Beside each wheel of a small combat robot, on its outer side, is an upright clear window, screwed on from outside. This piece is the frame member behind the window's top edge. Two are needed a year.

Datum: the middle of the window's top edge, on its inner face. The member lies against that face and may not rise above the top edge, because roof ribs lie there. It has to span 310 mm, corner to corner, and is welded to the mild steel ribs and the stainless (304) side walls at both ends.

Three M6 screws hold the window's top, at 0 and 105 mm to either side, 14 mm below the edge. They come out at every tyre change. Inside, a wheel passes close by, so nothing may stand more than 27 mm inward of the window.

A 500 N shove on the window puts half its force here, at worst at mid-length.

Flat steel bar, 25 x 6 mm, is enough: it needs one saw cut at each end and takes a weld well. S235 matches the frame's ribs; the seams to the stainless walls take 309L wire.

The screws come out often and the wheel is close behind, so I want no nuts. The bar is thick enough to be tapped M6 directly, with 6 mm of thread, one screw diameter. The holes sit 1.5 mm below the bar's middle, which puts them 14 mm under the window's edge. They are drilled from the window's own holes after welding, and the threads are masked from the paint.

Strength: 250 N at the middle of 310 mm, with the ends taken as free to turn, gives 19.4 N m. At the middle hole the section is 19 x 6² / 6 = 114 mm³, so the stress is 170 MPa against 235.

The model, in build123d:

```python
"""Window rail.

The origin is the bar's middle: 12.5 mm below the window's top edge and 3 mm inward of its inner face.
x runs along the bar, y is up and z points out toward the window.
"""

from build123d import *

SIDE_X = 155
SIDE_Z = 280
WINDOW_SCREWS_X, WINDOW_SCREWS_Z = (-105, 0, 105), (44, 263)
RAIL_H, RAIL_T = 25, 6  # flat bar behind each window's top edge
RIB_T = 3
WINDOW_TOP = SIDE_Z - RIB_T
WINDOW_RAIL_HOLES = [(x, WINDOW_SCREWS_Z[1] - WINDOW_TOP + RAIL_H / 2) for x in WINDOW_SCREWS_X]

with BuildPart() as rail:
    Box(2 * SIDE_X, RAIL_H, RAIL_T)
    with Locations(WINDOW_RAIL_HOLES):
        Hole(3)  # M6

result = rail.part
```
